We need the joint between a front landing leg and the flat rail above it. The leg is an aluminium tube, 35 mm outside, and meets the level rail 17.4 degrees off square; its foot stands outward and forward.

Datum: the point where the leg's axis meets the rail's underside. Let u run in the rail's plane, toward the side the foot leans to, and v across it. Four M6 countersunk screws come down through the 8 mm rail at u = -19, v = ±18 and u = 4, v = ±25.5. The left and right rails have the same pattern, mirrored.

In flight the payload hangs on the legs: about 120 kg on four of them, at 18.2 m/s². On landing the feet push outward and bend the joint. Spray and washing water must not collect in the tube's top. 20,000 a year.

The pull on one leg is 120 x 18.2 / 4 = 546 N. Bending on landing matters more, so the tube sits deep: 67 mm, nearly twice its diameter, in a bonded 35.2 mm seat. The bond covers 7,400 mm², so the pull alone puts only 0.07 MPa on it.

Flange and sleeve are one A380 die casting, with the 17.4 degrees built in. The die opens along the leg. The sleeve tapers with the draft and steps up in diameter toward the flange, where bending is greatest; at its mouth the wall is 3.2 mm.

An outward push on the foot opens the inner corner between leg and flange, so a rib stands there, 5.4 mm thick at the flange and, with the draft, 4.6 mm at its lower end. The flange is 8 mm thick and tapped right through for the M6 screws. It stays closed over the tube, with a 5 mm skin against water.

The seat is bored to a shoulder that stops the tube. The shape is symmetric about the plane of the lean, so one casting serves left and right.

The part in build123d (millimetres):

```python
"""Front socket. The origin is where the leg's axis meets the rail's underside. z runs up the leg, so the flange, level under the rail, is tilted 17.4 degrees here; x points to the side the foot leans to, and y runs along v."""

import math
from collections import namedtuple
from build123d import *

ARM_Z = 704
BEAM_H = 80
FRAME_BOTTOM = ARM_Z - BEAM_H / 2
GLUE = 0.2  # on the diameter of a bonded seat
SKID_X, SKID_Z, SPLAY = 361, 20, 13
LEG_D = 35
FRONT_FOOT_Y, REAR_FOOT_Y, FOOT_RAKE = -305, 387, 20
FRONT_RAKE, REAR_RAKE, FRONT_KNEE_H, REAR_KNEE_H = 11.6, 33.7, 80, 89
RAIL_T = 8
SOCKET_TOP = FRAME_BOTTOM - RAIL_T
LEG_SOCKET_L, LEG_SOCKET_STOP = 95, 28
LEG_SOCKET_BOLTS = [(-19, -18), (-19, 18), (4, -25.5), (4, 25.5)]
PITCH = {2.5: 0.45, 3: 0.5, 4: 0.7, 5: 0.8, 6: 1, 8: 1.25, 12: 1.5}
X, Y, Z = Vector(1, 0, 0), Vector(0, 1, 0), Vector(0, 0, 1)


def sin(degrees):
    return math.sin(math.radians(degrees))


def cos(degrees):
    return math.cos(math.radians(degrees))


def tan(degrees):
    return math.tan(math.radians(degrees))


def outline(*points, r=0):
    """A face in XY through corners (x, y) or (x, y, radius); r rounds those that have no radius of their own."""
    spots, ends = [Vector(p[0], p[1]) for p in points], []
    for k, p in enumerate(points):
        at, radius = spots[k], p[2] if len(p) > 2 else r
        back, on = (spots[k - 1] - at).normalized(), (spots[(k + 1) % len(spots)] - at).normalized()
        half = back.get_angle(on) / 2
        ends.append((at + back * (radius / tan(half)), at + (back + on).normalized() * (radius / sin(half) - radius), at + on * (radius / tan(half))) if radius else (at, None, at))
    edges = []
    for (start, middle, end), following in zip(ends, ends[1:] + ends[:1]):
        if middle is not None:
            edges.append(Edge.make_three_point_arc(start, middle, end))
        if (following[0] - end).length > 1e-6:
            edges.append(Edge.make_line(end, following[0]))
    face = Face(Wire(edges))
    return face if face.normal_at().Z > 0 else outline(*points[::-1], r=r)


def rectangle(w, h, r=0, at=(0, 0)):
    return outline(*[(at[0] + i * w / 2, at[1] + j * h / 2) for i, j in ((-1, -1), (1, -1), (1, 1), (-1, 1))], r=r)


def profile(*points, r=0):
    """Half a section (radius, z), to be revolved about Z."""
    return Plane.XZ * outline(*points, r=r)


def prism(face, z0, z1, draft=1.0):
    """The face at z0, drawn to z1 and narrowing by the draft."""
    solid = Solid.extrude_taper(face, Z * abs(z1 - z0), draft) if draft else Solid.extrude(face, Z * abs(z1 - z0))
    return Pos(0, 0, z0) * (solid if z1 > z0 else solid.mirror(Plane.XY))


def peg(d, z0, z1, at=(0, 0), draft=0.0):
    """A cylinder of diameter d at z0 that narrows toward z1 by the draft."""
    plane, high = Plane((*at, z0), x_dir=X, z_dir=Z * (z1 - z0)), abs(z1 - z0)
    return Solid.make_cone(d / 2, d / 2 - high * tan(draft), high, plane) if draft else Solid.make_cylinder(d / 2, high, plane)


def slab(x0, x1, y0, y1, z0, z1):
    return Solid.make_box(x1 - x0, y1 - y0, z1 - z0, Plane((x0, y0, z0)))


def turned(*points, r=0):
    return Solid.revolve(profile(*points, r=r), 360, Axis.Z)


def cut(*tools):
    add(list(tools), mode=Mode.SUBTRACT)


Drilled = namedtuple("Drilled", "at along d depth thread reamed sunk", defaults=(0, False, 0))  # thread: its length, in a tapped hole of size d; sunk: countersink


def drill(holes):
    """Drilled, reamed and tapped holes, each with the drill's point."""
    for hole in holes:
        core = (hole.d - PITCH[hole.d] if hole.thread else hole.d) / 2
        thread = [(hole.d / 2, 0), (hole.d / 2, hole.thread), (core, hole.thread)] if hole.thread else [(hole.sunk / 2, 0), (core, hole.sunk / 2 - core)] if hole.sunk else [(core, 0)]
        cut(Plane(hole.at, z_dir=hole.along) * turned((0, 0), *thread, (core, hole.depth), (0, hole.depth + core / tan(59))))


def gear_side(side):
    """The plane of one side's legs and skid: x runs aft, y up."""
    return Plane((side * SKID_X, 0, SKID_Z), x_dir=Y, z_dir=(cos(SPLAY), 0, side * sin(SPLAY)))


def leg_points(end):
    """Start, knee and top of the front (-1) or rear (1) leg's axis, in the side's plane."""
    foot, rake, high = (FRONT_FOOT_Y, FRONT_RAKE, FRONT_KNEE_H) if end < 0 else (REAR_FOOT_Y, REAR_RAKE, REAR_KNEE_H)
    top, knee = (SOCKET_TOP - SKID_Z) / cos(SPLAY), Vector(foot + end * high * tan(FOOT_RAKE), high)
    return Vector(foot, 0) + Vector(end * sin(FOOT_RAKE), cos(FOOT_RAKE)) * 24, knee, Vector(knee.X - end * (top - high) * tan(rake), top)


def on_leg(end, side, z):
    """The point of a leg's axis at that height."""
    _, knee, top = (gear_side(side).from_local_coords(p) for p in leg_points(end))
    return knee + (top - knee) * ((z - knee.Z) / (top.Z - knee.Z))


def leg_way(end, side=1):
    return (on_leg(end, side, 600) - on_leg(end, side, 100)).normalized()


def leg_lean(end):
    return leg_way(end).get_angle(Z)


def socket_holes(end):
    flange = Plane(Rot(0, leg_lean(end), 0))
    return [Drilled(flange.from_local_coords((*at, 0)), -flange.z_dir, 6, RAIL_T + 2.5, RAIL_T + 2) for at in LEG_SOCKET_BOLTS] + [
        Drilled((0, 0, -LEG_SOCKET_L), Z, LEG_D + GLUE, LEG_SOCKET_L - LEG_SOCKET_STOP)]


end = -1
machined = True

lean = leg_lean(end)
under = lambda depth: Rot(0, lean, 0) * slab(-99, 99, -99, 99, -200, -depth)
with BuildPart() as socket:
    add(prism(outline((-32 * cos(lean), -28), (0, -34), (29, -28), (29, 28), (0, 34), (-32 * cos(lean), 28), r=7), 30, -40) - under(RAIL_T))
    add([peg(LEG_D + 9, 20, -LEG_SOCKET_L, draft=0.6), peg(LEG_D + 11.5, 20, -58, draft=0.6)])  # the sleeve steps up toward the flange
    add(Plane.XZ * prism(outline((-15, 30), (-30 * cos(lean) - 3, 30), (-30 * cos(lean) - 2, 0), (-15, -70)), -5, 5, 0) & prism(rectangle(90, 6), 30, -70, 0.6))
    add(under(0), mode=Mode.INTERSECT)
    cut(peg(LEG_D - 0.5, -LEG_SOCKET_L, 20, draft=0.6) & under(5))
    if machined:
        drill(socket_holes(end))

result = socket.part
```
